A robot mower's wheel turns on a fixed 15 mm stub axle, and this part holds that axle under the plastic housing against 5 N m of motor torque and, at worst, the mower's full 163 N pushing up 90 mm outboard. The axle has a flat facing down, 30 mm long, 9 mm wide and level with the housing's underside, and from the middle of that flat a tapped metal saddle over the axle takes two M4 screws 11.5 mm to each side, while the housing has four bosses for 4.2 mm screws, 22 mm to each side, two of them 6 mm outboard and two 30 mm inboard. Cables with a plug 15 mm across leave the axle's inner end 19 mm inboard and turn upward at 29 mm, the place is wet and muddy, and 120,000 are needed a year.

The plate does two jobs, and I keep their screws apart. The two M4 screws squeeze the axle between the saddle and the plate, metal on metal. To hold 5 N m on a flat 4.5 mm to each side of its middle, the grip must be 5 / 0.0045 = 1.1 kN, which two M4 screws give easily. The other four only hold the plate to the plastic.

With 163 N on the wheel, the plate tips about its outer edge, and the inboard screws pull about 137 N each. Two legs reach in to them, 17 mm wide and 4 mm thick. At the root each sees 137 × 15.2 / 45 = 46 MPa, far below the yield of 304. The 27 mm gap between the legs makes room for the axle's inner end, which is round again for 4 mm beyond the flat and stands 1.5 mm below the plate's top face. The cables turn upward from there, away from the plate.

The body is 29.6 mm long, so it lies inside the flat and also stops the axle from sliding. A flat outline with six plain holes is pierced and blanked in one stroke, then tumbled. Stainless needs no coating in the mud.

The part in CadQuery (millimetres):

```python
"""Axle clamp. It lies in the axle's flat, and is seated on the housing's underside. The four screws into the plastic stand far apart, and take no part in the grip on the axle.

The origin is 4 mm below the middle of the flat, on the plate's lower face; y points outboard, z up."""

import cadquery as cq

WHEEL_Y = 183               # inner face of the wheel's rim, from the mower's middle
AXLE_FLAT = (-86, -56, 6)
CLAMP_SCREWS, SADDLE_SCREWS = [(x, y) for x in (-22, 22) for y in (82, 118)], (-11.5, 11.5)

CLAMP_T, CLAMP_Y = 4, WHEEL_Y + (AXLE_FLAT[0] + AXLE_FLAT[1]) / 2
CLAMP = [(s * x, y) for s in (1, -1) for x, y in [(13.5, -14.8), (13.5, -38.5), (30.5, -38.5), (30.5, 14.8)][::s]]
CLAMP_HOLES = [(x, y - CLAMP_Y) for x, y in CLAMP_SCREWS] + [(x, 0) for x in SADDLE_SCREWS]

clamp = (
    cq.Workplane("XY")
    .polyline(CLAMP).close()
    .extrude(CLAMP_T)
    .edges("|Z").edges(">>Y[1]").fillet(2.5)
    .edges("|Z").edges("<Y or >Y").fillet(4)
    .faces(">Z").workplane(origin=(0, 0, 0))
    .pushPoints(CLAMP_HOLES)
    .hole(4.8)
)

result = clamp
```
